A plate on the front deck of a field robot carries three instruments. x is from the centreline, y forwards from the plate's rear bolts.

- It lies on two 40 mm wide slotted rails at x ±115, with M8 bolts at y 0 and 365.
- Computer, 6.5 kg: 132 × 300 mm, centred at x −22, y 172; M4 threads in its base at y 72 and 272.
- Power station, 9 kg: 130 × 250 mm, centred at x 114, y 147; M4 threads at y 47 and 247.
- Scanner, 0.2 kg: 56 mm square, centred at x 0, y 352; M4 threads at y 332 and 372.
- Two cable sockets, 21 mm across, rise from the deck at x −15 and 20, y 2, and are plugged from above.
- A frame ends at y −17, the deck at y 392.
- Bumps load everything with 2 g. Outdoors. 20 units a year.

The instruments have threads in their bases, so their screws must come from below. The power station's screws lie right over a rail. Any head that stood proud there would lift the plate, so all six M4 holes are countersunk from below.

That asks for some thickness. I take 4 mm 5052-H32, which leaves about 1.8 mm of straight hole above each countersink. Strength follows easily: 6.5 kg at 2 g in the middle of the 190 mm between the rails gives about 6 MPa. The power station stands over its rail.

The plate measures 330 × 398 mm and is offset 25 mm to the right, because the power station reaches x 179. It starts 5 mm ahead of the frame.

A notch in the rear edge, 110 mm wide and 30 mm deep, leaves the cable sockets open to a hand. Outline and holes are laser cut, and the edges are broken, as people lift loads over them.

The part in CadQuery (millimetres):

```python
"""Deck plate. Here y counts from the robot's rear axle: the rear bolts, y 0 in the brief, are at y 420. The underside is z = 0."""

import cadquery as cq

RAIL_X = 115
DECK_NOTCH = (110, 30)
DECK_PLATE, DECK_PLATE_AT, DECK_SCREWS = (330, 398, 4), (25, 607), (420, 785)
TOWER_AT = (-22, 592)
STATION_AT = (114, 567)
UNIT_FEET = 200
SCANNER_AT = (0, 772)
CLEAR = {3: 3.4, 4: 4.5, 5: 5.5, 6: 6.6, 8: 9}
SINK = 2.24  # ISO 10642 head, in diameters


def deck_plate_holes():
    return [(x, y + s * pitch / 2) for (x, y), pitch in ((TOWER_AT, UNIT_FEET), (STATION_AT, UNIT_FEET), (SCANNER_AT, UNIT_FEET / 5)) for s in (1, -1)]


plate = (
    cq.Workplane("XY", origin=(*DECK_PLATE_AT, 0))
    .box(*DECK_PLATE, centered=(True, True, False))
    .edges("|Z")
    .fillet(12)
)

# over the deck's cable sockets
notch = (
    cq.Workplane("XY", origin=(0, DECK_PLATE_AT[1] - DECK_PLATE[1] / 2, 0))
    .box(DECK_NOTCH[0], 2 * DECK_NOTCH[1], DECK_PLATE[2], centered=(True, True, False))
    .edges("|Z")
    .fillet(8)
)

plate = (
    plate.cut(notch)
    .faces(">Z")
    .workplane(origin=(0, 0, 0))
    .pushPoints([(s * RAIL_X, y) for s in (1, -1) for y in DECK_SCREWS])
    .hole(CLEAR[8])
)

# countersunk from the underside, where the workplane's y runs backwards
plate = (
    plate.faces("<Z")
    .workplane(origin=(0, 0, 0))
    .pushPoints([(x, -y) for x, y in deck_plate_holes()])
    .cskHole(CLEAR[4], SINK * 4, 90)
)

result = plate
```
